Inside a print head, a small motor with a lead screw pushes the nozzles toward the wall and back. The motor needs a mount on the head's base plate. Distances are out from that plate, up from the screw's axis, and back from the motor's mounting face.

- Motor: NEMA 17, with a 22 mm pilot and M3 threads on a 31 mm square. Its axis is 37 mm out and parallel to the plate, and its body lies behind the face.
- Base plate: two M4 threads, 18 mm back, at heights of 12 and -12 mm.
- An M8 proximity switch, parallel to the screw, sits 25 mm out and 32 mm up, in the plane of the motor's face.
- Thrust along the screw: 100 N rated, 200 N if the slide jams.
- A cover lies 69 mm out and 24 mm below the axis; a circuit board starts 67 mm above it.
- 200 a year.

Motor and switch share one plane, square to the base plate. One folded angle of 2 mm steel sheet gives both planes, with every hole cut by laser before the bend.

The upright face is 60 x 63 mm. It has a 22.3 mm hole for the pilot, four 3.4 mm holes and an 8.3 mm hole for the switch. The foot turns back under the motor for 30 mm and takes the two M4 screws. It is screwed down before the motor goes on, since the motor's body then covers the heads.

Thrust bends the sheet most across the foot's two screw holes. At 100 N, with 36 mm of lever on a section 54 x 2 mm, the stress is 100 MPa. A jam at 200 N doubles that to 200 MPa, where soft DC01 may begin to yield. I accept this, as normal sliding needs far less, but the mount should be checked after a jam.

Tumbling and zinc plating finish it.

CAD program (CadQuery, mm):

```python
"""Stepper mount.

The base plate's face is x = 49 and the motor's mounting face y = 0; x points out, y back and z up. The screw's axis is at x = 86, z = -50.
"""

import cadquery as cq

CLEARANCE = {3: 3.4, 4: 4.5, 5: 5.5}
PROFILE_T = 30
MAST_SIDE = PROFILE_T / 2
GUIDE_BLOCK_H = 28  # HGR15 with HGH15CA blocks
HEAD_LEFT, HEAD_PLATE_T = MAST_SIDE + GUIDE_BLOCK_H, 6
HEAD_FLOOR = HEAD_LEFT + HEAD_PLATE_T
LEAD_X = 86
LEAD_Z = -50
STEPPER_Y = -140
STEPPER_MOUNT_T = 2
STEPPER_HOLES = [(a, b) for a in (-15.5, 15.5) for b in (-15.5, 15.5)]  # NEMA 17
STEPPER_MOUNT_SCREWS = [(-122, LEAD_Z + z) for z in (-12, 12)]
HOME_SWITCH = (74, -18)

t, low, high = STEPPER_MOUNT_T, LEAD_Z - 22, HOME_SWITCH[1] + 9

# A square fold, of inside radius t
mount = (
    cq.Workplane("XY", origin=(0, 0, low))
    .moveTo(LEAD_X + 23, -t)
    .lineTo(HEAD_FLOOR + 2 * t, -t)
    .tangentArcPoint((HEAD_FLOOR, t), relative=False)
    .lineTo(HEAD_FLOOR, 30 - t)
    .lineTo(HEAD_FLOOR + t, 30 - t)
    .lineTo(HEAD_FLOOR + t, t)
    .tangentArcPoint((HEAD_FLOOR + 2 * t, 0), relative=False)
    .lineTo(LEAD_X + 23, 0)
    .close()
    .extrude(high - low)
)

motor_face = cq.Workplane("XZ")
mount = (
    mount
    .cut(motor_face.pushPoints([(LEAD_X, LEAD_Z)]).circle(22.3 / 2).extrude(t))
    .cut(motor_face.pushPoints([HOME_SWITCH]).circle(8.3 / 2).extrude(t))
    .cut(
        motor_face.pushPoints([(LEAD_X + u, LEAD_Z + v) for u, v in STEPPER_HOLES])
        .circle(CLEARANCE[3] / 2)
        .extrude(t)
    )
    .cut(
        cq.Workplane("YZ", origin=(HEAD_FLOOR, 0, 0))
        .pushPoints([(y - STEPPER_Y, z) for y, z in STEPPER_MOUNT_SCREWS])
        .circle(CLEARANCE[4] / 2)
        .extrude(t)
    )
)

result = mount
```
